In a miniature vacuum pump, this link joins the crank's ball bearing to a rubber diaphragm.

- Bearing: 7 mm outside, 3 mm wide, inner ring 4.3 mm across. Its outer ring is bonded in.
- Diaphragm: a 7 mm boss, whose top is 7 mm from the bearing's centre. An M2 stud stands 3.2 mm out of it and screws into this part.
- Along the crank's axis, a 5.5 mm hub ends 2.5 mm from the bearing's middle. From it a 4 mm shoulder runs up to the bearing's inner ring.
- Motion: 0.7 mm crank radius at 5,000 rpm; the link rocks by about 6° each way.
- Load: 5 N, mostly pull.
- Dry and enclosed.
- One per pump, 200 pumps a year.

At 5 N strength hardly matters; room and low moving mass do. So the rod is a small flat link, 4.5 mm thick, milled from 6061 with bearing seat and outline in one set-up, which keeps them true to each other.

Half of 4.5 mm is 2.25, so it clears the hub by 0.25 mm. The bearing's seat is 7.03 mm across, for a film of retaining compound, and open on the far side. Toward the hub a 0.75 mm web stops the outer ring. Its 5.8 mm hole clears both the inner ring and the crank's shoulder.

The eye is 10 mm across, which leaves about 1.5 mm round the bearing. The sides taper from there to a foot 7 mm wide, as wide as the diaphragm's boss.

The M2 thread runs from the foot to the bearing's seat, 3.5 mm, so the 3.2 mm stud stops 0.3 mm short of the bearing.

The model, in CadQuery:

```python
"""Connecting rod."""

import cadquery as cq

HEAD_Z = 13
VALVE_PLATE_T = 2.5
DIAPHRAGM_BOSS_D = 7
DIAPHRAGM_H = 2.5
STUD_D = 2
MOTOR_Z = 25
BEARING_OD = 7
BEARING_W = 3
ROD_EYE_D = 10
ROD_SHOULDER_D = 5.8
ROD_T = 4.5
BOND_PLAY = 0.03  # both rings of the bearing are set in retaining compound
DIAPHRAGM_Z = HEAD_Z + VALVE_PLATE_T
ROD_L = MOTOR_Z - DIAPHRAGM_Z - DIAPHRAGM_H


def rod_outline():
    eye, foot = ROD_EYE_D / 2, DIAPHRAGM_BOSS_D / 2
    return (
        cq.Workplane("XY", origin=(0, 0, -ROD_T / 2))
        .moveTo(-foot, -ROD_L)
        .lineTo(foot, -ROD_L)
        .lineTo(eye, 0)
        .threePointArc((0, eye), (-eye, 0))
        .close()
    )


bearing_seat = (
    cq.Workplane("XY", origin=(0, 0, -BEARING_W / 2))
    .circle((BEARING_OD + BOND_PLAY) / 2)
    .extrude(ROD_T)
)
stud_hole = cq.Workplane("XZ").circle(STUD_D / 2).extrude(ROD_L)

rod = (
    rod_outline()
    .extrude(ROD_T)
    .edges("|Z")
    .edges("<Y")
    .fillet(0.5)
    .faces(">Z")
    .workplane(origin=(0, 0, 0))
    .hole(ROD_SHOULDER_D)
    .cut(bearing_seat)
    .cut(stud_hole)
)

result = rod
```
